Inside the end of a printer's lifting beam, one plate separates the vertical bushings in front of it from the two horizontal guide rods behind it, and both are clamped against it. The datum is the vertical rod's axis at mid-height: the 15 mm bushings, 48 mm long together, are centred on it, and the front of the 8 mm horizontal rods, at ±22.5 mm high, is 11 mm behind it; these rods end 16.5 mm outboard. Four M3 screws, at 23 mm inboard and ±17 mm high, and at 18 mm outboard and ±22.5 mm high, each pull with about 250 N through 10 mm spacers that end 5 mm behind the axis. Level plates above and below leave 53 mm of height, and the print head comes to 28 mm inboard. A hundred are wanted each year.

There is 6 mm between the spacers and the rods, which is exactly one thickness of MDF, so a flat routed plate fills it. The spacers stand in line with the screws, and their pull passes through the board in compression.

A groove 11 mm wide runs the full height and seats the bushings on its two edges. Those edges would hold a 15 mm bushing's axis 5.1 mm away. The face is at 5.0 mm, so the pinch is 0.1 mm. The groove is 2.8 mm deep where the bushing enters 2.5 mm, so it never touches the bottom, and 3.2 mm of board is left behind it.

The plate is 52.85 mm high, 0.15 mm less than its room, and can therefore move with the screws as they clamp. At 50 mm wide it takes all four screws and stays 1 mm clear of the head.

The part in CadQuery (millimetres):

```python
"""Motor end middle, seen from the front with y up and inboard toward +x.

The vertical rod's axis is at x = -185, z = 11, and its mid-height at y = 0. The back face, on the horizontal rods, is z = 0.
"""

import cadquery as cq

SIDES = (-1, 1)
T = 6
PLAY = 0.15
M3_HOLE = 3.4
ROD_D = 8
Z_ROD_X = 185
X_ROD_AT = 22.5
END_OUT = 208
END_IN = {-1: 158, 1: 150}
END_DECK_AT = X_ROD_AT + ROD_D / 2 + T / 2
END_SLOT, END_GROOVE_DEPTH = 11, 2.8  # each plate pinches the bushings by 0.1
END_SCREWS = ((162, 17), (203, X_ROD_AT))


def end_plate(side, height, outer=END_OUT):
    """An upright plate of an X end, with the holes of the screws that clamp it."""
    return (
        cq.Workplane("XY")
        .moveTo(side * (END_IN[side] + outer) / 2, 0)
        .rect(outer - END_IN[side], height)
        .pushPoints([(side * x, s * z) for x, z in END_SCREWS for s in SIDES])
        .circle(M3_HOLE / 2)
        .extrude(T)
    )


side = -1

height = 2 * END_DECK_AT - T - PLAY
plate = (
    end_plate(side, height)
    .faces(">Z")
    .workplane(origin=(side * Z_ROD_X, 0, T))
    .rect(END_SLOT, height)  # the bushings' seat
    .cutBlind(-END_GROOVE_DEPTH)
)

result = plate
```
